At the left of a dicing saw's loading opening, this cheek covers the 24 mm between the cabinet's outer face and the wet chamber's side wall, 120 a year. Measured back from the cabinet's front and up from the cheek's foot, a sill 122 mm high meets it at the front and steps back 16 mm on top; two sliding covers run beside it, the front one rising at 22 mm to a height of 270 and sloping back to 126 mm at 470, the other rising at 42 mm to 268 and sloping back to 142 mm at 460; and a side door begins at 385.5 mm. The chamber wall can be screwed to it from inside with M4 at heights of 200 and 400 mm, 374 mm back, and a 12 mm console foot stands on it at 471 mm height, 328 mm back and midway across the 24 mm, with about 57 N.

The cheek has to look like a solid post but only fills a 24 mm gap, so I fold it from one 1.5 mm DC01 sheet. Its outline follows the front cover: upright at 16 mm, 6 mm ahead of it, then sloping back at 28 degrees to a top at 471 mm, 1 mm above it. Both covers' edges stay behind the cheek wherever they slide.

Front, slope, top and rear are bent in 24 mm and reach the chamber wall. The top flange also gives the console's foot its place. As bent, the corners at the slope's lower and upper end stay open by 1.1 and 1.9 mm outside, which doesn't look like a solid post: they must be welded shut and ground flush before painting. Foot and sill edges stay flat; at the front the sill butts against the sheet and is welded to it.

No screw should show outside. The rear flange therefore turns once more, 18 mm forward, and lies flat on the chamber wall. Two 5.4 mm holes in this lip take M4 clinch nuts, and the screws come from inside the chamber. A tapped hole in 1.5 mm sheet would hold only two turns.

CAD program (CadQuery, mm):

```python
"""Left cheek."""

import math
import cadquery as cq

CLINCH_HOLE = 5.4
SHEET = 1.5
DECK_Z, SILL_Z, KNEE_Z, CHEEK_Z = 800, 922, 1072, 1271
TOWER_FACE_Y = 385
CHEEK_W, CHEEK_Y, CHEEK_TOP_Y = 24, 16, 122
LIP = 18
BEND = 2 * SHEET  # outside radius, the inside radius is one sheet

top, knee, sill = CHEEK_Z - DECK_Z, KNEE_Z - DECK_Z, SILL_Z - DECK_Z
top_turn = math.atan2(top - knee, CHEEK_TOP_Y - CHEEK_Y)
knee_turn = math.pi / 2 - top_turn


def closing(turn):
    """How far a flange reaches past the end of its bend line: 0.2 short of where the inner faces of two flanges meet.
    At the slope's lower and upper end this leaves 1.1 and 1.9 open outside."""
    return SHEET * math.tan(turn / 2) - 0.2


def flange(a, b, short=(0, 0), reach=(0, 0), lip=0):
    """A square flange along the bend line from a to b.
    short: how far it stops short of the line's start and end; reach: how far its wall runs on past the bend."""
    a, b = cq.Vector(0, *a), cq.Vector(0, *b)
    way = (b - a).normalized()
    inside = cq.Vector(1, 0, 0).cross(way)
    length = (b - a).Length - sum(short)
    plane = cq.Plane(origin=a - inside * BEND + way * short[0], xDir=inside, normal=way)
    outer, inner = BEND * math.sqrt(0.5), (BEND - SHEET) * math.sqrt(0.5)
    high = CHEEK_W - BEND if lip else CHEEK_W

    section = (
        cq.Workplane(plane)
        .moveTo(BEND, 0)
        .threePointArc((BEND - outer, BEND - outer), (0, BEND))
        .lineTo(0, high)
    )
    if lip:
        section = (
            section.threePointArc((BEND - outer, high + outer), (BEND, CHEEK_W))
            .lineTo(lip, CHEEK_W)
            .lineTo(lip, CHEEK_W - SHEET)
            .lineTo(BEND, CHEEK_W - SHEET)
            .threePointArc((BEND - inner, high + inner), (SHEET, high))
        )
    else:
        section = section.lineTo(SHEET, high)
    bent = (
        section.lineTo(SHEET, BEND)
        .threePointArc((BEND - inner, BEND - inner), (BEND, SHEET))
        .close()
        .extrude(length)
    )
    wall = (
        cq.Workplane(plane)
        .workplane(offset=-reach[0])
        .moveTo(SHEET / 2, (BEND + high) / 2)
        .rect(SHEET, high - BEND)
        .extrude(length + sum(reach))
    )
    return bent.union(wall)


outline = [
    (0, 0),
    (TOWER_FACE_Y - BEND, 0),
    (TOWER_FACE_Y - BEND, top - BEND),
    (CHEEK_TOP_Y + BEND * math.tan(top_turn / 2), top - BEND),
    (CHEEK_Y + BEND, knee - BEND * math.tan(knee_turn / 2)),
    (CHEEK_Y + BEND, sill),
    (0, sill),
]
sheet = cq.Workplane("YZ").polyline(outline).close().extrude(SHEET)

rear_flange = flange(outline[1], outline[2], reach=(0, BEND), lip=LIP)
top_flange = flange(outline[2], outline[3], reach=(closing(math.pi / 2), closing(top_turn)))
slant_flange = flange(
    outline[3],
    outline[4],
    short=(1.5, 1.5),
    reach=(1.5 + closing(top_turn), 1.5 + closing(knee_turn)),
)
front_flange = flange(outline[4], outline[5], short=(0, 1.5), reach=(closing(knee_turn), 0))
sheet = sheet.union(rear_flange).union(top_flange).union(slant_flange).union(front_flange)

clinch_holes = (
    cq.Workplane("YZ", origin=(CHEEK_W, 0, 0))
    .pushPoints([(TOWER_FACE_Y - 11, z - DECK_Z) for z in (1000, 1200)])
    .circle(CLINCH_HOLE / 2)
    .extrude(-SHEET)
)

result = sheet.cut(clinch_holes)
```
